- Barrel of an air cylinder under a pallet conveyor; 3,000 a year. Heights run from its lower end face, x and y from its axis.
- Piston: 50 mm, sealed, moves between heights 12 and 67.5.
- Bottom plate: 51 mm, rim from 1 to 7, lower edge chamfered 1.4; never removed.
- Cover: sits on the upper face at 79.5, with a 50 mm spigot 9 deep. Four M8 screws on a 50 square enter 13.6.
- Air arrives from the cover at x = -34. The stream at y = +8 must enter between 67.5 and 70.5, the one at y = -8 just above 10.
- Both streams also need a spare G1/8 connection in the lower face.
- Must pass an 86 mm round opening.
- Takes 4 mm round position switches at any height.
- 1.0 MPa inside; the piston presses the bore with 3,455 N at 48.5.
- Indoor dust, oil mist.

Everything that runs lengthwise can come from one die, and 3,000 a year pays for it. So the tube is a 6063 extrusion with two 5 mm air passages and six 4.2 mm switch grooves already in the section.

Four corner lobes hold the M8 threads, 16 deep. The passages sit in a rib, and the rib's corners lie on a circle of 85.4 mm, which passes the 86 mm opening. Between the lobes the wall is 4 mm. Behind a groove at the 51 mm seat it is 3.1 mm, which gives 8 MPa of hoop stress.

Cross holes of 3 mm at heights 69 and 12 join passages and bore. They are drilled from outside, so each has a 3.94 mm seat for a pressed 4 mm ball.

The bore is honed and hard anodised for the sliding piston. The 1.1 mm wide rim below the plate is then rolled into its chamfer, which needs no screws or ring.

The model, in CadQuery:

```python
"""Tube."""

from math import cos, radians, sin, sqrt, tan
import cadquery as cq

BORE = 50
EASE = 0.3
TUBE_L = 79.5
TUBE_HALF = 32
TUBE_CIRCLE = 85  # passes the mounting plate's opening of 86
PANEL_HALF = 29
LOBE_FOOT, LOBE_TOP = 19.5, 22.5
RIB_X = -41
RIB_FOOT, RIB_TOP, RIB_R = 18, 15, 5
VALLEY_W, VALLEY_DEEP = 3, 2.2  # between the rib and the lobes beside it
SWITCH_AT, SWITCH_D, SWITCH_MOUTH, SWITCH_DEEP = 14.7, 4.2, 3.2, 2  # round grooves for 4 mm switches
PASSAGE_X, PORT_Y, PASSAGE_D = -34, 8, 5
PASSAGES = [(PASSAGE_X, PORT_Y), (PASSAGE_X, -PORT_Y)]
PORT_D = 9.728
PORT_DRILL = 8.8
PLUG_THREAD = 7
PLUG_DEPTH = 8.5
CROSS_HOLES = [(PORT_Y, 69), (-PORT_Y, 12)]  # y, z: into the rod side and the piston side
CROSS_D = 3
BALL_SEAT_D = 3.94
BALL_DRILL, BALL_SEAT_L, BALL_SHOULDER = 3.8, 3, 3.5  # the ball is pressed home on a shoulder, short of the passage
SWAGE_W = 1.1  # so much of the seat's rim is rolled down level with the bottom plate
LIP_ANGLE, LIP_R, LIP_REACH = 45, 2, 1.1  # its metal fills the plate's chamfer as a solid lip
MOUTH_R = 0.4  # lead-in for the plate's O-ring
BORE_LEAD_R, BORE_LEAD_ANGLE = 0.9, 30
BORE_LEAD_L = BORE_LEAD_R / tan(radians(BORE_LEAD_ANGLE))
SCREW_PITCH = 50
SCREW_D = 8
SCREW_DRILL, SCREW_THREAD, SCREW_DEPTH = 6.8, 16, 20  # depths
PLATE_Z = 1
PLATE_D = 51
PLATE_RIM = 6
PLATE_CHAMFER = 1.4


def square(pitch):
    return [(sx * pitch / 2, sy * pitch / 2) for sx, sy in ((1, 1), (-1, 1), (-1, -1), (1, -1))]


def outline(points):
    """A closed sketch through corners (x, y, radius)."""
    corners = [(x, y) for x, y, _ in points]
    sketch = cq.Sketch().polygon(corners + corners[:1])
    for x, y, radius in points:
        sketch = sketch.vertices(cq.selectors.NearestToPointSelector((x, y, 0))).fillet(radius).reset()
    return sketch


def turned(points):
    """A round piece from its (r, z) outline."""
    return cq.Workplane("XZ").polyline(points).close().revolve(360, (0, 0, 0), (0, 1, 0))


def lead_in(d):
    """The countersink at the mouth of a hole that goes down from z = 0, as (r, z) points."""
    return [(0, EASE), (d / 2 + 2 * EASE, EASE), (d / 2, -EASE)]


def drilled(d, depth, thread_d, thread_l, point=140):
    """A blind hole down from z = 0, with its drill point and its thread."""
    return turned([*lead_in(thread_d), (thread_d / 2, -thread_l), (d / 2, -thread_l),
                   (d / 2, -depth), (0, -depth - d / 2 / tan(radians(point / 2)))])


def barrel_outline():
    """The barrel's section: four corner lobes, three sunk panels and the passage rib."""
    corner = sqrt((TUBE_CIRCLE / 2) ** 2 - TUBE_HALF ** 2)
    half = [(PANEL_HALF, LOBE_FOOT, 1), (TUBE_HALF, LOBE_TOP, 1.5), (TUBE_HALF, corner, 2), (corner, TUBE_HALF, 2),
            (LOBE_TOP, TUBE_HALF, 1.5), (LOBE_FOOT, PANEL_HALF, 1), (-LOBE_FOOT, PANEL_HALF, 1), (-LOBE_TOP, TUBE_HALF, 1.5),
            (-corner, TUBE_HALF, 2), (-TUBE_HALF, corner, 2), (-TUBE_HALF, RIB_FOOT + VALLEY_W, 1.5),
            (VALLEY_DEEP - TUBE_HALF, RIB_FOOT, 0.8), (RIB_X, RIB_TOP, RIB_R)]
    return outline(half + [(x, -y, r) for x, y, r in reversed(half)])


def tube_profile():
    """The extruded profile, with its switch grooves and air passages."""
    profile = cq.Workplane("XY").placeSketch(barrel_outline()).extrude(TUBE_L)
    profile = profile.cut(cq.Workplane("XY").pushPoints(PASSAGES).circle(PASSAGE_D / 2).extrude(TUBE_L))
    mouths = (cq.Workplane("XY").pushPoints([(PANEL_HALF, SWITCH_AT), (PANEL_HALF, -SWITCH_AT)])
              .rect(2 * SWITCH_DEEP, SWITCH_MOUTH).extrude(TUBE_L))
    rounds = (cq.Workplane("XY").pushPoints([(PANEL_HALF - SWITCH_DEEP, SWITCH_AT), (PANEL_HALF - SWITCH_DEEP, -SWITCH_AT)])
              .circle(SWITCH_D / 2).extrude(TUBE_L))
    grooves = mouths.union(rounds)
    for angle in (-90, 0, 90):
        profile = profile.cut(grooves.rotate((0, 0, 0), (0, 0, 1), angle))
    return profile


def tube_blank():
    """The machined tube, before its rim is swaged."""
    seat, seat_top = PLATE_D / 2, PLATE_Z + PLATE_RIM
    blank = tube_profile().cut(turned([
        (0, 0), (seat + MOUTH_R, 0), (seat, MOUTH_R * BORE_LEAD_L / BORE_LEAD_R), (seat, seat_top), (BORE / 2, seat_top),
        (BORE / 2, TUBE_L - BORE_LEAD_L), (BORE / 2 + BORE_LEAD_R, TUBE_L), (0, TUBE_L)]))

    screw_hole = drilled(SCREW_DRILL, SCREW_DEPTH, SCREW_D, SCREW_THREAD)
    for x, y in square(SCREW_PITCH):
        blank = blank.cut(screw_hole.translate((x, y, TUBE_L)))

    port = drilled(PORT_DRILL, PLUG_DEPTH, PORT_D, PLUG_THREAD).rotate((0, 0, 0), (1, 0, 0), 180)
    for x, y in PASSAGES:
        blank = blank.cut(port.translate((x, y, 0)))

    cross_hole = turned([*lead_in(BALL_SEAT_D), (BALL_SEAT_D / 2, -BALL_SEAT_L), (BALL_DRILL / 2, -BALL_SEAT_L),
                         (BALL_DRILL / 2, -BALL_SHOULDER), (CROSS_D / 2, -BALL_SHOULDER),
                         (CROSS_D / 2, RIB_X / 2), (0, RIB_X / 2)]).rotate((0, 0, 0), (0, 1, 0), -90)
    for y, z in CROSS_HOLES:
        blank = blank.cut(cross_hole.translate((RIB_X, y, z)))
    return blank


inner, outer, knee = PLATE_D / 2, PLATE_D / 2 + SWAGE_W, PLATE_Z + PLATE_CHAMFER
tip = (inner - LIP_REACH, knee - LIP_REACH / tan(radians(LIP_ANGLE)))
bend = LIP_R * tan(radians(LIP_ANGLE / 2))  # from the knee to either end of its arc
lip = (
    cq.Workplane("XZ")
    .moveTo(inner, knee + LIP_R)
    .lineTo(inner, knee + bend)
    .tangentArcPoint((inner - bend * sin(radians(LIP_ANGLE)), knee - bend * cos(radians(LIP_ANGLE))), relative=False)
    .lineTo(*tip)
    .lineTo(tip[0], PLATE_Z)
    .lineTo(outer, PLATE_Z)
    .lineTo(outer, knee + LIP_R)
    .close()
    .revolve(360, (0, 0, 0), (0, 1, 0))
)

result = tube_blank().cut(cq.Workplane("XY").circle(outer).extrude(PLATE_Z)).union(lip)
```
